Users read a pipette's volume through this part, which closes the side of the handle over three turning digit drums of 15.8 mm diameter. It lies in a recess 10.8 mm wide and 55.2 mm long, whose floor is 10.6 mm from the drums' axis and whose surroundings are crowned to about 12 mm; up from the recess's lower end there are a slot 3.4 mm wide at 1.3 mm, leading to the counter's base, a sight opening 9 mm wide from 2 to 24 mm with ledges behind its edges 7.5 mm from the axis, a gap between two drums, free beyond 7.5 mm radius, from 14.6 to 18.1 mm, a screwdriver notch in one long side, 1.2 mm wide and as deep as the recess, from 40 to 43 mm, and a 1.9 mm hole at 49 mm. It must keep the counter from dropping out when the manifold below is removed, come out again with a small screwdriver, and stay clear through steam at 121 °C and ethanol wiping, at 20,000 a year.

Steam rules out acrylic, which softens near 100 °C. PSU stays clear and stiff at 121 °C, and a polished mould gives the optical faces.

The pane is 10.6 × 55 mm, 0.1 mm clear all round. Its outside follows the handle's crown, so it is 1.4 mm thick in the middle and 1.1 mm at the sides.

Two legs 2.6 mm high dip into the gap between the drums, where they touch neither. Their barbs catch 0.25 mm behind the opening's edges. Bending each leg that far strains it by 1.5 × 1.1 × 0.25 / 3.55² = 3.3%, which PSU bears briefly. The barbs have sloping backs, so prying releases them.

The legs sit in the lower third, so a 1.98 mm peg pressed into the 1.9 mm hole holds down the upper end. A 3 mm wide tongue passes through the slot into the counter's base and keeps the counter in.

CAD program (build123d, mm):

```python
"""Window. The drums turn about the z axis, the pane faces +y, and the recess's lower end is at z = 121.9."""

from build123d import *

KEEP = Mode.INTERSECT
ROOT_R = 0.4
WINDOW_Z = 149.5
WINDOW_H = 55
WINDOW_W = 10.6
SIGHT_X = 4.5
STOP_Z = 170
COUNTER_Z = 125.4
RING_PITCH = 7.3
UNITS_Z = COUNTER_Z + 2 * RING_PITCH


def turned(*points):
    """A solid of revolution through (radius, height) points."""
    with BuildPart() as solid:
        with BuildSketch(Plane.XZ):
            Polygon(*points, align=None)
        revolve()
    return solid.part


def disc(radius, z0, z1):
    return turned((0, z0), (radius, z0), (radius, z1), (0, z1))


def block(x, y, z):
    """A box between two limits on each axis; a single number stands for minus and plus."""
    spans = [sorted(v) if isinstance(v, tuple) else (-v, v) for v in (x, y, z)]
    return Solid.make_box(*(b - a for a, b in spans), Plane(tuple(a for a, _ in spans)))


def window_blank(gap=0):
    """The pane before it is crowned; with a gap, its recess."""
    with BuildPart() as pane:
        with BuildSketch(Plane.XZ.offset(-10.6)):
            with Locations((0, WINDOW_Z)):
                RectangleRounded(WINDOW_W + 2 * gap, WINDOW_H + 2 * gap, 1.5 + gap)
        extrude(amount=-3)
        fillet(pane.edges().group_by(Axis.Y)[0], ROOT_R)
    return pane.part


def window_peg(radius, length):
    return Solid.make_cylinder(radius, length, Plane((0, 10.6, STOP_Z + 1), z_dir=(0, -1, 0)))


def window_tongue(gap=0):
    """Keeps the counter in the handle while the manifold is off"""
    return block(1.5 + gap, (8 - 3 * gap, 10.8), (COUNTER_Z - 2.8 - gap, COUNTER_Z - 1.6 + gap))


with BuildPart() as window:
    add(window_blank())
    with Locations((0, -38)):  # crowned like the flank
        add(disc(50, 0, 200), mode=KEEP)
    with BuildSketch(Plane.XY.offset(UNITS_Z - 2.9)):  # snap legs, with sloping backs that let go when pried
        Polygon((SIGHT_X - 1.15, 11), (SIGHT_X - 1.15, 7), (SIGHT_X - 0.3, 6.5), (SIGHT_X - 0.05, 6.5), (SIGHT_X + 0.25, 7.05),
                (SIGHT_X - 0.05, 7.35), (SIGHT_X - 0.05, 11), align=None)
        mirror(about=Plane.YZ)
    extrude(amount=2.6)
    add(window_peg(0.99, 1.4))
    chamfer(window.edges(Select.LAST).sort_by(Axis.Y)[0], 0.3)
    add(window_tongue())

result = window.part
```
